Three small servo motors in a robot arm each drive a toothed belt. The same driving pulley should serve all three.

- Motor shaft: Ø8, 25 mm long, with a 2 × 2 × 16 key that stands 0.8 mm proud and lies 8 to 24 mm from the motor's face.
- Belt: HTD 3M, 6 mm wide, its middle 16 mm from the motor's face.
- Driven pulleys have 28 and 40 teeth; the ratios are 1.4 and 2. Each has a flange on one side only, which faces the motor in two places and away from it in the third.
- Room along the shaft: 6 to 26 mm from the motor's face.
- Torque 0.45 N m peak, both ways; up to 5,700 rpm.
- It must not creep along the shaft, and must come off for service.
- 1,500 a year.

Both ratios ask for 20 teeth, so the outside is Ø18.34. At 0.45 N m the belt pulls only 0.45 / 0.00955 = 47 N, and aluminium 6061 is strong enough and adds little inertia at 5,700 rpm. It is turned, the grooves are milled and the keyway is broached.

Teeth and relief together are 7 mm long for the 6 mm belt. One flange is enough, because the driven pulley guards the other edge. It is Ø22, just above the belt's back. I make it 5 mm thick so that it doubles as the hub: an M3 set screw goes in through its rim and presses on the key, which stops creep without marking the shaft.

No mill can cut grooves that run square into the flange: one as wide as the groove leaves the last 0.9 mm rounded, while the belt begins 0.5 mm from the flange and would be pinched there. So the mill runs out into a turned relief beside the flange, 1 mm wide and down to Ø15.6, just below the grooves' floor. The teeth still carry 5.5 mm of the belt's 6, the first 0.4 mm of it on a chamfer that spares the belt a sharp edge.

The whole pulley is 12 mm long. With the belt in place it takes up 12.5 to 24.5 mm from the motor one way round and 7.5 to 19.5 mm the other, so it fits all three places.

CAD program (FreeCAD, mm):

```python
"""Small pulley."""

import math
import FreeCAD as App
import Part
from FreeCAD import Vector

LEAD = 0.5  # lead-in chamfer
KEYWAY = {2: (1.2, 1), 4: (2.5, 1.8), 5: (3, 2.3)}  # DIN 6885: depth in the shaft and in the hub
SMALL_SHAFT = 8
BELT_PITCH = 3
BELT_LAND = 0.38
GROOVE_DEEP, GROOVE_R, GROOVE_TIP = 1.28, 0.91, 0.3
RELIEF_WIDE, RELIEF_UNDER = 1, 0.09  # turned beside the flange, a little under the grooves' floor: the mill runs out into it
PULLEY_TEETH = 20
PULLEY_RIM, PULLEY_HUB_T, PULLEY_FACE = 2, 5, 7
TOOTH_LEAD = 0.4  # chamfer of the teeth beside the relief
SET_SCREW = 3
MOTOR_KEY = (2, 16)
Z = Vector(0, 0, 1)


def pitch_radius(teeth):
    return teeth * BELT_PITCH / (2 * math.pi)


def pulley_d(teeth):
    return round(2 * (pitch_radius(teeth) - BELT_LAND), 2)


def lathe(points):
    """Revolves an outline of (radius, height) about z."""
    corners = [Vector(r, 0, z) for r, z in points]
    outline = Part.Face(Part.makePolygon(corners + corners[:1]))
    return outline.revolve(Vector(0, 0, 0), Z, 360)


def polar(radius, angle, z):
    return Vector(radius * math.cos(angle), radius * math.sin(angle), z)


def toothed(teeth, z):
    """The section of the teeth, with the tips of the grooves rounded."""
    radius = pulley_d(teeth) / 2
    centre = radius - GROOVE_DEEP + GROOVE_R
    tip = radius - GROOVE_TIP
    reach = GROOVE_R + GROOVE_TIP
    spread = math.acos((tip**2 + centre**2 - reach**2) / (2 * tip * centre))
    step = 2 * math.pi / teeth

    def rounding(groove, side):
        """Start in the groove, middle and end on the land of one rounded tip."""
        angle = groove + side * spread
        middle = polar(tip, angle, z)
        inward = (polar(centre, groove, z) - middle).normalize()
        outward = polar(1, angle, 0)
        between = (inward + outward).normalize()
        return [middle + d * GROOVE_TIP for d in (inward, between, outward)]

    edges = []
    for k in range(teeth):
        groove = k * step
        before = rounding(groove, -1)
        after = rounding(groove, 1)
        following = rounding((k + 1) % teeth * step, -1)
        edges += [
            Part.Arc(before[2], before[1], before[0]).toShape(),
            Part.Arc(before[0], polar(centre - GROOVE_R, groove, z), after[0]).toShape(),
            Part.Arc(*after).toShape(),
            Part.Arc(after[2], polar(radius, groove + step / 2, z), following[2]).toShape(),
        ]
    return Part.Face(Part.Wire(edges))


land = pulley_d(PULLEY_TEETH) / 2
flange = round(pulley_d(PULLEY_TEETH)) / 2 + PULLEY_RIM
neck = land - GROOVE_DEEP - RELIEF_UNDER
bore = SMALL_SHAFT / 2

# Its one flange ends at z = 0, and a relief parts it from the teeth
hub = lathe([
    (0, -PULLEY_HUB_T),
    (flange - LEAD, -PULLEY_HUB_T),
    (flange, -PULLEY_HUB_T + LEAD),
    (flange, -LEAD),
    (flange - LEAD, 0),
    (neck, 0),
    (neck, RELIEF_WIDE),
    (0, RELIEF_WIDE),
])

# Two cones chamfer the ends of the teeth
low, high = RELIEF_WIDE - 1, PULLEY_FACE + 1
low_r = land - TOOTH_LEAD - 1
high_r = land - LEAD - 1
middle = (low + high + high_r - low_r) / 2
cones = lathe([(0, low), (low_r, low), (low_r + middle - low, middle), (high_r, high), (0, high)])
rim = toothed(PULLEY_TEETH, RELIEF_WIDE).extrude(Z * (PULLEY_FACE - RELIEF_WIDE))
pulley = hub.fuse(rim.common(cones)).removeSplitter()

# Bore, with a lead-in at both ends
pulley = pulley.cut(lathe([
    (0, -PULLEY_HUB_T - 1),
    (bore + LEAD + 1, -PULLEY_HUB_T - 1),
    (bore, -PULLEY_HUB_T + LEAD),
    (bore, PULLEY_FACE - LEAD),
    (bore + LEAD + 1, PULLEY_FACE + 1),
    (0, PULLEY_FACE + 1),
]))

# Set screw
pulley = pulley.cut(Part.makeCylinder(
    SET_SCREW / 2, flange - bore + 1.5, Vector(bore - 0.5, 0, -PULLEY_HUB_T / 2), Vector(1, 0, 0)))

# Keyway
wide = MOTOR_KEY[0]
deep = KEYWAY[wide][1]
pulley = pulley.cut(Part.makeBox(
    2 * deep, wide, PULLEY_HUB_T + PULLEY_FACE + 2, Vector(bore - deep, -wide / 2, -PULLEY_HUB_T - 1)))

result = pulley
Part.show(result)
```
